- Ties a left and a right landing leg of a cargo drone together, so that they don't spread on landing.
- Datum: middle of the bar, x along it.
- Legs: 25 mm tubes whose axes cross the bar's axis at x = ±245. Their tops lean inward by 19.5°, in the plane of bar and legs.
- Joint at each leg: a two-part clamp with a 20 mm bore for the bar, reaching to 58 mm from the leg's axis. An 8 mm peg in each half enters the bar at x = ±203, level and square to it.
- Load: about 480 N of pull in a 2 g landing.
- Outdoors, wet grass and mud.
- 200 a year.

The clamps' bore settles the outside at 20 mm, so this is a piece of stock tube, and the wall and length remain to choose. With a 1.5 mm wall the section at the peg holes is 87 - 25 = 62 mm². A pull of 480 N makes under 8 MPa there and 20 MPa against the pegs. Strength isn't the issue; the wall mainly has to resist the clamp's grip.

The length follows from the leaning legs. At the bar's upper edge a leg's side comes to 16.8 mm from the point where the axes cross. The bar stops at 17.5 mm, which makes it 455 mm long and keeps it just clear.

Holes of 8.2 mm go through both walls for the pegs, so the pull doesn't depend on friction. 6061-T6 tube is sawn, cross-drilled in a jig and anodised.

CAD program (build123d, mm):

```python
"""Crossbar, drawn along z, which is the brief's x; the peg holes run along y, which is level."""

import functools
import math
from build123d import *

SKID_X = 386
SKID_Z = 22
LEG_TILT = 19.5
BAR_D, BAR_WALL, CROSSBAR_Z = 20, 1.5, 420
CROSSBAR_RUN = (CROSSBAR_Z - SKID_Z) / math.cos(math.radians(LEG_TILT))
CROSSBAR_X = SKID_X - CROSSBAR_RUN * math.sin(math.radians(LEG_TILT))
CROSSBAR_SHORT = 17.5  # its end, from the leg's axis
TEE_PEG = 42
BAR_PEG_D = 8
UP = (Align.CENTER, Align.CENTER, Align.MIN)
piece = functools.cache


def holes(points, d, start, end, along="z"):
    """Holes at points (x, y) along z, (y, z) along x or (x, z) along y, in the piece that is being built."""
    place = {"z": lambda a, b: Pos(a, b, start), "x": lambda a, b: Pos(start, a, b) * Rot(0, 90, 0), "y": lambda a, b: Pos(a, start, b) * Rot(-90, 0, 0)}[along]
    with Locations(*[place(*p) for p in points]):
        Cylinder(d / 2, end - start, align=UP, mode=Mode.SUBTRACT)


def ring(outer, bore, height):
    with BuildPart() as part:
        Cylinder(outer / 2, height, align=UP)
        Hole(bore / 2)
    return part.part


BAR_PEG_HOLE = BAR_PEG_D + 0.2
CROSSBAR_L = 2 * (CROSSBAR_X - CROSSBAR_SHORT)


def gear_tube(d, wall, ends):
    with BuildPart() as tube:
        with Locations((0, 0, ends[0])):
            add(ring(d, d - 2 * wall, ends[1] - ends[0]))
    return tube.part


@piece
def make_crossbar():
    with BuildPart() as bar:
        add(gear_tube(BAR_D, BAR_WALL, (-CROSSBAR_L / 2, CROSSBAR_L / 2)))
        holes([(0, k * (CROSSBAR_X - TEE_PEG)) for k in (1, -1)], BAR_PEG_HOLE, -BAR_D, BAR_D, "y")
    return bar.part


result = make_crossbar()
```
